To change a robot's battery, a gloved hand turns an M6 threaded rod that runs down through the battery's cover into a nut in the hull. Design the grip for the rod's top end: it must press on the cover round a 6.6 mm hole with about 1.1 kN, for which the thread alone takes some 0.7 N m, and it must stay on the rod when the battery is off. The cover is 2 mm aluminium sheet; under it, round the hole, stands an aluminium sleeve, 10 mm outside and 7 mm inside, which passes the force on to the hull. The rod can stand at most 12 mm above the cover; the place is outdoors and hosed down, and 60 grips are needed a year.

A flat wing is enough: 38 mm wide, 25 mm high and 12 mm thick. If its foot bears evenly on the cover, it rubs at a mean radius of about 11 mm, which adds 1,100 x 0.15 x 0.011 = 1.8 N m to the thread's 0.7. Fingers pushing about 15 mm either side of the rod then need 2.5 / 0.03 = 83 N each: a firm twist, to be tried in gloves. The sleeve backs the cover only near the hole, so the foot will mostly rub further in, and the twist should be lighter than that.

It is laser-cut from 12 mm 6061 sheet, so its outline costs no milling. The M6 thread goes into the lower edge, 12 mm deep, which uses all the rod that stands above the cover and leaves 3 mm of metal on each side. The rod is bonded in, so the two come off as one piece. The lower edge is itself the clamping face: it covers the whole end of the sleeve, whose 40 mm² or so take the 1.1 kN at about 27 MPa. The aluminium bears that easily without a washer, so none can get lost. The top corners are rounded to 4 mm for the hand.

CAD program (FreeCAD, mm):

```python
"""Lock wing. y points up along the rod, from y = 0 on the cover; so LEFT is up here."""

import FreeCAD as App
import Part
from FreeCAD import Vector

PITCH = {2: 0.4, 2.5: 0.45, 3: 0.5, 4: 0.7, 5: 0.8, 6: 1, 8: 1.25, 10: 1.5}
LEFT = Vector(0, 1, 0)


def drill(shape, points, d, depth, way):
    return shape.cut([Part.makeCylinder(d / 2, depth, p, way) for p in points])


def tap(shape, points, m, depth, way):
    """A blind thread with its core hole; a through thread is a plain hole of the major diameter."""
    shape = drill(shape, points, m, depth, way)
    return drill(shape, points, round(m - PITCH[m], 1), depth + 3 * PITCH[m], way)


wing = Part.makeBox(38, 25, 12, Vector(-19, 0, -6))
corners = [e for e in wing.Edges
           if abs(e.CenterOfMass.y - 25) < 0.01 and abs(abs(e.CenterOfMass.x) - 19) < 0.01
           and abs(e.CenterOfMass.z) < 0.01]
wing = wing.makeFillet(4, corners)
wing = tap(wing, [Vector(0, 0, 0)], 6, 12, LEFT)

result = wing
Part.show(result)
```
